Design the block that ties a ball nut to a stage's table. Datum: the screw's axis and the block's middle; x points toward the nut.

- Nut: flange face at x = 12, spigot 11 × 1.3 mm, M2.5 threads 9 mm either side in a 4 mm flange. It must float 0.2 mm each way until tightened from the other end, by a straight driver. The 8 mm screw runs through.
- Table: two pads 8 above the axis, 2.5 to 10.5 either side, with a groove 5 wide and 1 deep between. M3 screws from above at x ±8.5, y ±6, reaching 3 in. The table slides on from the −x end.
- Flag: a sheet on the −y side face, 11.3 out, M2 at x −0.5 and 4.5, 6 above the axis.
- A 13 mm rubber ring sits on the −x end, at x = −12.
- Channel walls: 8.5 out at 7.5 below the axis, 16 out at 8.5 above. Sensors below reach 4 under the axis from 9 out, their sockets 5 under from 5.5 out.

Thrust 740 N. 300 a year.

The block is milled from stainless 303 flat bar. The end face that takes the nut's flange is milled in one set-up with the top and the tongue, which line the block up with the table, so the face is square to the screw. The bore only clears the screw and aligns nothing.

Its 24 mm length spans from nut to rubber ring. The section is wide at the top and tapers below, passing over the sensors and their sockets and about 0.5 mm inside the channel walls.

The nut's seat is 11.4 mm for an 11 mm spigot, which gives the 0.2 mm float. The two M2.5 screws run the whole length. Their heads sit in notches 2.8 mm deep at the −x end, outside the rubber ring and in line with the driver.

On top, a tongue 4.97 mm wide and 0.7 mm high sets the direction with 0.03 mm of play. Its nose is bevelled 1 mm and the block's top edge 0.5 mm, because the table slides on from there. Thrust 8 mm below the pads tips the block with 740 × 8 = 5.9 N m. Over the 17 mm screw pitch that is about 175 N on each of two M3 screws.

CAD program (CadQuery, mm):

```python
"""Nut block. About the screw's axis, which runs along x."""

import math
import cadquery as cq

THREAD = {2: (0.4, 1.6, 2.2), 2.5: (0.45, 2.05, 2.9), 3: (0.5, 2.5, 3.4), 4: (0.7, 3.3, 4.5)}
MOUTH = 0.2  # countersink at a tapped or reamed hole, a side
EDGE = 0.5  # chamfer of outer edges
LEAD_IN = 0.3
AXIS_Z = 15
LOCATE = 0.03  # play of a tongue or foot between the walls that locate it
PAD_Z = 23
GROOVE_W = 5
BLOCK_X = 13  # middle of the nut block, from the table's middle, as FLAG_X is
BLOCK_SPOTS = [(i * 8.5, j * 6) for i in (-1, 1) for j in (-1, 1)]
NUT_PCD = 18
BLOCK_L, BLOCK_BORE, BLOCK_THREAD = 24, 9, 3.8
BLOCK_TOP = PAD_Z - AXIS_Z
BLOCK_SIDE = [(1.6, -6.5), (10.7, -1.7), (11.3, -0.5), (11.3, BLOCK_TOP)]  # clears the sensors and the channel
TONGUE_W, TONGUE_H, TONGUE_NOSE = GROOVE_W - LOCATE, 0.7, 1
NOTCH_Y, NOTCH_Z, NOTCH_DEEP, NOTCH_R = 6.5, 2.5, 2.8, 2  # for the heads of the nut's screws, which face the open end of the channel
SPIGOT_D, SPIGOT_L, NUT_FLOAT = 11, 1.3, 0.2  # the nut floats that far each way, and is tightened in line with the screw
SEAT_D, SEAT_DEEP = SPIGOT_D + 2 * NUT_FLOAT, SPIGOT_L + 0.2
FLAG_X = 15
FLAG_PITCH = 5
FLAG_SCREW_Z = 21
FLAG_THREAD = 4
FLAG_SEAT_Y = -BLOCK_SIDE[-1][0]


def both_sides(half):
    """The corners of a symmetric outline, from those of its right half."""
    return [*half, *[(-u, v) for u, v in reversed(half)]]


def turned(profile):
    """A round body about z, from its (radius, z) corners."""
    return cq.Workplane("XZ").polyline(profile).close().revolve(360, (0, 0, 0), (0, 1, 0)).val()


def drill_point(d):
    return d / 2 * math.tan(math.radians(20))


def core_depth(d, deep):
    """The tap drill goes this deep, at its full diameter, under a thread of that depth."""
    return round(deep + 1.5 * THREAD[d][0] + 0.05, 2)


def tapped(d, deep):
    """A tapped hole down from z = 0, with a countersunk mouth."""
    core, end = THREAD[d][1], core_depth(d, deep)
    floor = [(core / 2, -deep), (core / 2, -end), (0, -end - drill_point(core))]
    return turned([(0, 0), (d / 2 + MOUTH, 0), (d / 2, -MOUTH), (d / 2, -deep), *floor])


def placed(body, places):
    """That body at each of the places on a workplane."""
    return places.eachpoint(lambda loc: body.moved(loc), True)


block = (
    cq.Workplane("YZ")
    .polyline(both_sides(BLOCK_SIDE))
    .close()
    .pushPoints([(0, 0)])
    .circle(BLOCK_BORE / 2)
    .pushPoints([(-NUT_PCD / 2, 0), (NUT_PCD / 2, 0)])
    .circle(THREAD[2.5][2] / 2)
    .extrude(BLOCK_L / 2, both=True)
)
block = block.edges("|Y").edges(">Z").edges("<X").chamfer(EDGE)  # the table's pads ride up here

# Its nose leads it into the table's groove.
tongue = (
    cq.Workplane("XY", origin=(2 * EDGE - BLOCK_L / 2, 0, BLOCK_TOP))
    .box(BLOCK_L - 2 * EDGE, TONGUE_W, TONGUE_H, centered=(False, True, False))
    .edges("|Z and <X")
    .chamfer(TONGUE_NOSE)
)
block = block.union(tongue)

# notches for the screws' heads
notches = (
    cq.Workplane("YZ", origin=(-BLOCK_L / 2, 0, 0))
    .pushPoints([(s * (NOTCH_Y + BLOCK_L) / 2, (NOTCH_Z - BLOCK_L) / 2) for s in (-1, 1)])
    .rect(BLOCK_L - NOTCH_Y, BLOCK_L + NOTCH_Z)
    .extrude(NOTCH_DEEP)
    .edges("|X")
    .fillet(NOTCH_R)
)
block = block.cut(notches)

seat = turned([
    (0, 0),
    (SEAT_D / 2 + LEAD_IN, 0),
    (SEAT_D / 2, -LEAD_IN),
    (SEAT_D / 2, -SEAT_DEEP),
    (0, -SEAT_DEEP),
])
block = block.cut(placed(seat, cq.Workplane("YZ", origin=(BLOCK_L / 2, 0, 0)).pushPoints([(0, 0)])))

table_screws = cq.Workplane("XY", origin=(0, 0, BLOCK_TOP)).pushPoints(BLOCK_SPOTS)
block = block.cut(placed(tapped(3, BLOCK_THREAD), table_screws))

flag_screws = cq.Workplane("XZ", origin=(FLAG_X - BLOCK_X, FLAG_SEAT_Y, FLAG_SCREW_Z - AXIS_Z)).pushPoints(
    [(s * FLAG_PITCH / 2, 0) for s in (-1, 1)]
)
block = block.cut(placed(tapped(2, FLAG_THREAD), flag_screws))

result = block
```
